Top half of the metal case of a plug-in optical module. Datum, mm: x back from the port's mouth, y from the centreline, z up from the underside.
- Cage: 18.35 wide; top z=8.5 under a heat sink; end x=72.2; stop x=68; side flaps catch at x=38.4, 90 N.
- Bottom half: seam z=2.4; M2 screws x=20.5, |y|=5.6; 10° toes reach back to x=61.4, |y|=6.4–8.4, z=1.1–2.1.
- Latch, 0.5 strip: arms flush in the sides, z=1.35–6.95, dipping 0.9 before x=38.4, tips 2 high to x=40.6; band over the nose, top z=10.3, x=0.2–7.2; 1.4 springs at |y|=7.9, z=4.15, from x=1.2.
- Port: mouth 13x8.8 about z=4.4; socket flange 14.6x7.2, x=11.9–13.1; ferrule pushes back at x=15.7, 11.8 N.
- Board: top z=3.25; edge notches x=60.55–64.15, |y|>6.4; pushed forward with 60 N.
- Chip: 2.8 W at x=55, top z=4.85, 1.5 gap pad squeezed 20%.
200,000 a year, 0 to 70 °C.

The shell has thin walls, many pockets and a large yearly number, so I cast it in zinc and plate it with nickel. Side slides form the latch's grooves, which are 0.6 mm deep for the 0.5 mm strip.

The mouth's top is at 8.8 mm, above the body, so the nose rises to 10.3 mm. A bulkhead 1.2 mm thick behind the port takes the ferrule's push.

Each groove ends in a shoulder at 38.4 mm. Its face stands 0.55 mm above the dipped strip, and a chamfer then leads a lifted flap out.

Two posts fill the board's notches with 0.05 mm of play at each end. They take the 60 N and carry slots at 10 degrees for the bottom half's toes, so the rear needs no screws.

Over the chip a boss comes down to 6.05 mm. That leaves 1.2 mm for the pad, the 20% squeeze, under 2.45 mm of solid zinc. Four small pips crush on the board and hold it down.

The model, in FreeCAD:

```python
"""Upper shell."""

import FreeCAD as App
import Part
from FreeCAD import Vector
from math import radians, tan

WIDTH, HEIGHT, LENGTH = 18.35, 8.5, 72.2
HALF = WIDTH / 2
STOP_X = LENGTH - 4.2  # meets the cage's stop tab
SHOULDER_X = STOP_X - 29.6  # the cage's flaps catch here
LEAD_LENGTH, LEAD_DEPTH = 0.8, 0.35  # a lifted flap rides up this chamfer on the shoulder
NOSE_TOP, NOSE_X, NOSE_FOOT = 10.3, 14.3, 16.8
SEAM, LEDGE, GROOVE_TOP, WALL_END = 2.4, 1.25, 7.05, 64.1
HOOD_Z, RECESS_Z, RAIL = 5.8, 6.8, 0.7
HOOD_SLOT_X, HOOD_SLOT_Y = (STOP_X + 0.2, STOP_X + 1.1), (4.6, 7)
KEY_X, KEY_WIDTH, KEY_Z, NOTCH_X = 51.1, 1.7, 7.2, (67.1, 69.2)
DRAFT, SIDE_DRAFT, END_LEAN, PLAY = 2, 0.5, 0.16, 0.1
CEILING = 7.7
LOW_CEILING = 6.4
CROSS_WALL = 0.7
SKIRT_Y, SKIRT_END, ROOM_X = 7.4, 1.2, 23
POST_X, POST_Y, POST_SIDE = WALL_END - 3.5, 6.5, 8.3
FOOT_Z, TOE_TOP, HOOK_DEPTH, WEDGE = 1, 2.1, 1, 10  # the toes wedge onto the posts' feet and draw the seam shut
TONGUE_X = 27
TONGUE = 0.65
REAR_ROOM = 11.4  # width between the posts' walls
SCREWS = [(20.5, -5.6), (20.5, 5.6)]
SCREW_D = 2
TAP_DRILL = 1.6
TAP_TOP = 6.75
DRILL_TOP = 7.35
SHEET = 0.5
BEND_R = 0.5
GROOVE_Y = HALF - SHEET - PLAY
ARM_Z0 = LEDGE + PLAY
ARM_Z1 = GROOVE_TOP - PLAY
ARM_MID = (ARM_Z0 + ARM_Z1) / 2
BAND_X1 = 7.2
DIP = 0.9
DIP_X0 = 30.4
DIP_X1 = 33.8
END_ROOM = 0.5
TIP_WIDTH = 2
TIP_POCKET_END = 40.9
TIP_POCKET = (ARM_MID - TIP_WIDTH / 2 - PLAY, ARM_MID + TIP_WIDTH / 2 + PLAY)
FINGER_X = 10
CORNER_R = 0.3
SPRING_D = 1.4
SPRING_X = 1.2
SPRING_Y = 7.9
SPRING_ROOM = (SPRING_D + PLAY) / 2
PORT_Z, MOUTH_WIDTH, MOUTH_HEIGHT, MOUTH_FLAT = 4.4, 13, 8.8, 10.8
CATCH_X = 3.2
FERRULE_X = CATCH_X + 8.3
MT_LENGTH = 4
MT_FLANGE = (0.8, 7, 3)
PIN_D = 0.7
PIN_PITCH = 4.6
PORT_HEIGHT = 7.3
FLANGE_X = FERRULE_X + 0.4
FLANGE_T = 1.2
FLANGE_EARS = (14.6, 7.2)
YOKE_X = FLANGE_X + FLANGE_T
YOKE = (12.2, 6.8)
KEEPER_X = FERRULE_X + MT_LENGTH
KEEPER_T = 0.2
BULKHEAD_X, BULKHEAD_T, LEAD_IN = KEEPER_X + KEEPER_T, 1.2, (0.45, 0.9)  # backs the gasket and takes the plug's spring force
GASKET_T = 1.5
GASKET = (11.2, 6.8)
GASKET_X = BULKHEAD_X - 0.8 * GASKET_T
CHANNEL, CHANNEL_MOUTH = PIN_PITCH + PIN_D + 0.6, PORT_Z + 1  # the ribbon's way between the screws
CARD_T = 1.0
CARD_Z = 2.25
CARD_TOP = CARD_Z + CARD_T
CARD_FRONT, NECK_WIDTH, NECK_END, WAIST_WIDTH, CARD_LEDGE = 25, 12.4, 42.5, 15.2, 0.5
WAIST_X = NECK_END + (WAIST_WIDTH - NECK_WIDTH) / 2
CARD_R = 0.5
PIPS, PIP = [(CARD_FRONT + 1, NECK_WIDTH / 2 - 0.2), (WAIST_X + 2, WAIST_WIDTH / 2 - 0.2)], (0.1, 0.22, PLAY + 0.02)
DSP_X, DSP_SIZE, DSP_HEIGHT = 55, 10, 1.6
PAD_SIZE = 8
PAD_FITTED = 1.2


def block(x0, x1, y0, y1, z0, z1):
    return Part.makeBox(x1 - x0, y1 - y0, z1 - z0, Vector(x0, y0, z0))


def prism(points, along):
    return Part.Face(Part.makePolygon(points + points[:1])).extrude(along)


def both_sides(shape):
    return shape.fuse(shape.mirror(Vector(0, 0, 0), Vector(0, 1, 0)))


def long_edges(body, z):
    return [e for e in body.Edges if e.BoundBox.YLength < 0.01 and abs(e.CenterOfMass.z - z) < 0.01]


def rounded_rectangle(x0, x1, y0, y1, z, radius):
    centres = [(x1 - radius, y1 - radius), (x0 + radius, y1 - radius), (x0 + radius, y0 + radius), (x1 - radius, y0 + radius)]
    arcs = [
        Part.makeCircle(radius, Vector(x, y, z), Vector(0, 0, 1), 90 * i, 90 * (i + 1))
        for i, (x, y) in enumerate(centres)
    ]
    edges = []
    for arc, following in zip(arcs, arcs[1:] + arcs[:1]):
        edges += [arc, Part.makeLine(arc.Vertexes[-1].Point, following.Vertexes[0].Point)]
    return Part.Wire(edges)


def drafted(x0, x1, y0, y1, z0, z1, radius, taper):
    """A block with round corners that narrows by the taper from z0 to z1."""
    inset = abs(z1 - z0) * tan(radians(taper))
    base = rounded_rectangle(x0, x1, y0, y1, z0, radius)
    end = rounded_rectangle(x0 + inset, x1 - inset, y0 + inset, y1 - inset, z1, radius - inset)
    return Part.makeLoft([base, end], True, True)


def pocket(x0, x1, width, z0, z1, radius=0.6, taper=DRAFT):
    """A cored pocket or a boss that narrows by the draft from z0 to z1."""
    body = drafted(x0, x1, -width / 2, width / 2, z0, z1, radius, taper)
    rim = [e for e in body.Edges if all(abs(v.Z - z1) < 1e-4 for v in e.Vertexes)]
    return body.makeFillet(min(0.3, abs(z1 - z0) / 2), rim)


def mouth(x0, x1):
    """The port's mouth about its axis; it takes the MPO plug's sleeve of 12.4 x 7.7."""
    side, flat, top, seam = MOUTH_WIDTH / 2, MOUTH_FLAT / 2, MOUTH_HEIGHT / 2, SEAM - PORT_Z
    outline = [(flat, top), (0, top), (0, -top), (flat, -top), (side, seam), (side - PLAY, 0.6)]
    points = [Vector(x0, y, PORT_Z + z) for y, z in outline]
    # the arc leaves the side wall at a tangent
    start, end = points[-1], points[0]
    bisector = (start - points[-2]).normalize() + (end - start).normalize()
    middle = start + bisector * ((end - start).Length / bisector.Length ** 2)
    arc = Part.Arc(start, middle, end).toShape()
    half = Part.Face(Part.Wire(Part.makePolygon(points).Edges + [arc]))
    return both_sides(half.extrude(Vector(x1 - x0, 0, 0)))


def lead_in(x, z, back, width):
    """A chamfer on the edge at x, z, which lies across the case; back is 1 or -1."""
    outline = [(x - back * PLAY, z), (x + back * LEAD_IN[0], z), (x - back * PLAY, z + LEAD_IN[1] + 2 * PLAY)]
    return prism([Vector(px, -width / 2, pz) for px, pz in outline], Vector(0, width, 0))


def port_room():
    """What the port takes of the shell. The gasket holds the flange against its slot's front."""
    ear, slot_end = FLANGE_EARS[0] / 2 + PLAY, YOKE_X + PLAY
    top = PORT_Z + PORT_HEIGHT / 2 + 0.05
    room = (
        mouth(-1, FLANGE_X - 3)
        .fuse(mouth(FLANGE_X, slot_end))
        .fuse(block(FLANGE_X, slot_end, -ear, ear, PORT_Z - FLANGE_EARS[1] / 2 - PLAY, PORT_Z + FLANGE_EARS[1] / 2 + PLAY))
        .fuse(pocket(FLANGE_X - 4, BULKHEAD_X, YOKE[0] + 0.6, SEAM, top))
        .fuse(pocket(GASKET_X - 1, BULKHEAD_X, GASKET[0] + 0.8, SEAM, top, 0.4, SIDE_DRAFT))  # the gasket's seat
    )
    for x, back, width in ((FLANGE_X, -1, 2 * ear), (slot_end, 1, 2 * ear), (BULKHEAD_X, 1, GASKET[0] + 4 * PLAY)):  # lead flange and gasket in
        room = room.fuse(lead_in(x, SEAM, back, width))
    return room.removeSplitter()


def card_seat(margin, x0, x1, z0, z1):
    """The board's neck and waist, wider by a margin on each side."""
    shift = margin * tan(radians(45 / 2))
    side = [(x0, NECK_WIDTH / 2), (NECK_END - shift, NECK_WIDTH / 2), (WAIST_X - shift, WAIST_WIDTH / 2), (x1, WAIST_WIDTH / 2)]
    outline = [Vector(x, -y - margin, z0) for x, y in side] + [Vector(x, y + margin, z0) for x, y in reversed(side)]
    return prism(outline, Vector(0, 0, z1 - z0))


def hook_wedge(x0, x1, z0, z1, y0, y1):
    """A toe or its slot; the underside rises from z0 at the post's front."""
    outline = [(x, z0 + (x - POST_X) * tan(radians(WEDGE))) for x in (x0, x1)] + [(x1, z1), (x0, z1)]
    return prism([Vector(x, y0, z) for x, z in outline], Vector(0, y1 - y0, 0))


def arm_groove(travel, top):
    """The room of one slider arm; the cage's flap falls into its deep end."""
    outline = [
        (0, GROOVE_Y), (DIP_X0 - travel - END_ROOM, GROOVE_Y), (DIP_X1 - travel - END_ROOM, GROOVE_Y - DIP), (SHOULDER_X, GROOVE_Y - DIP),
        (SHOULDER_X, HALF - LEAD_DEPTH), (SHOULDER_X + LEAD_LENGTH, HALF), (0, HALF),
    ]
    return prism([Vector(x, y, LEDGE) for x, y in outline], Vector(0, 0, top - LEDGE))


# side walls lean in from the seam by the side draft
low, high = [(HALF - (z - SEAM) * tan(radians(SIDE_DRAFT)), z) for z in (0, NOSE_TOP + 1)]
sides = prism(
    [Vector(-1, y, z) for y, z in ((-low[0], low[1]), low, high, (-high[0], high[1]))],
    Vector(LENGTH + 2, 0, 0),
)
profile = [
    (0, LEDGE), (SKIRT_END, LEDGE), (SKIRT_END, SEAM), (WALL_END, SEAM), (WALL_END + END_LEAN, HOOD_Z), (LENGTH - 1, HOOD_Z),
    (LENGTH, HOOD_Z + 0.3), (LENGTH, HEIGHT), (NOSE_FOOT, HEIGHT), (NOSE_X, NOSE_TOP), (END_LEAN, NOSE_TOP),
]
shell = prism([Vector(x, -WIDTH, z) for x, z in profile], Vector(0, 2 * WIDTH, 0)).common(sides).removeSplitter()
for z, radius in ((NOSE_TOP, BEND_R + SHEET), (HEIGHT, 0.25)):
    shell = shell.makeFillet(radius, long_edges(shell, z))

# stop face between two rails, and the key groove
shell = (
    shell.cut(block(STOP_X, LENGTH, RAIL - HALF, HALF - RAIL, RECESS_Z, HEIGHT))
    .cut(block(KEY_X, LENGTH, RAIL - HALF, RAIL - HALF + KEY_WIDTH, KEY_Z, HEIGHT))
    .cut(block(*NOTCH_X, -HALF, RAIL - HALF, KEY_Z, HEIGHT))
    .cut(both_sides(block(*HOOD_SLOT_X, *HOOD_SLOT_Y, HOOD_Z, RECESS_Z)))
    .removeSplitter()
)

# seat of the slider's band, grooves of its arms
band_top = NOSE_TOP - SHEET - PLAY
band_core = block(0, BAND_X1, -GROOVE_Y, GROOVE_Y, 0, band_top)
band_core = band_core.makeFillet(BEND_R, long_edges(band_core, band_top))
band_seat = block(0, BAND_X1, -WIDTH, WIDTH, 0, NOSE_TOP).cut(band_core)
shell = shell.cut(band_seat).cut(both_sides(arm_groove(BAND_X1 + PLAY, GROOVE_TOP))).removeSplitter()
corners = [
    e for e in shell.Edges
    if abs(e.CenterOfMass.x - BAND_X1) < 0.05 and abs(e.CenterOfMass.z - GROOVE_TOP) < 0.05
]
shell = (
    shell.makeFillet(CORNER_R + PLAY, corners)
    .cut(both_sides(block(SHOULDER_X, TIP_POCKET_END, GROOVE_Y - DIP, HALF, *TIP_POCKET)))
    .cut(both_sides(block(SPRING_X, FINGER_X + 0.8, SPRING_Y - SPRING_ROOM, HALF, 0, ARM_MID + SPRING_ROOM)))  # spring pockets
    .cut(block(0, SKIRT_END, -SKIRT_Y, SKIRT_Y, 0, SEAM))
    .removeSplitter()
)

# rooms of the port, the keeper's square seat and the ribbon's channel
shell = (
    shell.cut(port_room())
    .cut(block(FLANGE_X - 4, FLANGE_X, -3, 3, SEAM, PORT_Z + MOUTH_HEIGHT / 2))
    .cut(block(KEEPER_X, BULKHEAD_X, -MT_FLANGE[1] / 2 - PLAY, MT_FLANGE[1] / 2 + PLAY, SEAM, PORT_Z + MT_FLANGE[2] / 2 + PLAY))
    .cut(pocket(BULKHEAD_X - 1, CARD_FRONT, CHANNEL, SEAM, CHANNEL_MOUTH))
    .cut(lead_in(BULKHEAD_X, CHANNEL_MOUTH, 1, CHANNEL - 1))
    .cut(pocket(BULKHEAD_X + BULKHEAD_T, CARD_FRONT, CHANNEL + 4 * PLAY, SEAM, CEILING))
    .removeSplitter()
)

# rooms of the board and the rebate for the tongues; crush pips and the DSP's pad press the board onto the lower shell's ledges
pips = [Part.makeCone(*PIP, Vector(x, s * y, CARD_TOP + PLAY - PIP[2])) for x, y in PIPS for s in (-1, 1)]
shell = (
    shell.cut(card_seat(PLAY, CARD_FRONT - PLAY, POST_X, SEAM, CARD_TOP + PLAY))
    .cut(card_seat(TONGUE + 2 * PLAY, TONGUE_X - PLAY, WALL_END + 1, SEAM, CARD_TOP + PLAY))
    .cut(pocket(ROOM_X, DSP_X - DSP_SIZE / 2 - 0.1, NECK_WIDTH - 2 * CARD_LEDGE, SEAM, CEILING))
    .cut(pocket(WAIST_X, POST_X, WAIST_WIDTH - 2 * CARD_LEDGE, SEAM, LOW_CEILING))
    .cut(pocket(DSP_X, WALL_END - CROSS_WALL, REAR_ROOM, SEAM, LOW_CEILING))
    .cut(block(POST_X, WALL_END + 1, -POST_Y, POST_Y, SEAM, CARD_TOP + 0.2))
    .removeSplitter()
    .fuse(pocket(DSP_X - PAD_SIZE / 2 - 0.2, DSP_X + PAD_SIZE / 2 + 0.2, PAD_SIZE + 0.4, LOW_CEILING, CARD_TOP + DSP_HEIGHT + PAD_FITTED))
    .multiFuse(pips)
    .removeSplitter()
)

# posts locate the board by its notches and hook the lower shell
post = drafted(POST_X, WALL_END, POST_Y, POST_SIDE, CARD_TOP + 2 * PLAY, 0, CARD_R, DRAFT / 2)
shell = (
    shell.fuse(both_sides(post))
    .fuse(both_sides(block(POST_X, WALL_END, POST_Y + CARD_R, HALF - RAIL, SEAM, CARD_TOP + PLAY)))
    .removeSplitter()
    .cut(both_sides(hook_wedge(POST_X, POST_X + HOOK_DEPTH, FOOT_Z, TOE_TOP + 2 * PLAY, POST_Y, HALF)))
)
for diameter, top in ((SCREW_D, TAP_TOP), (TAP_DRILL, DRILL_TOP)):
    for x, y in SCREWS:
        shell = shell.cut(Part.makeCylinder(diameter / 2, top - SEAM, Vector(x, y, SEAM)))

result = shell.removeSplitter()
Part.show(result)
```
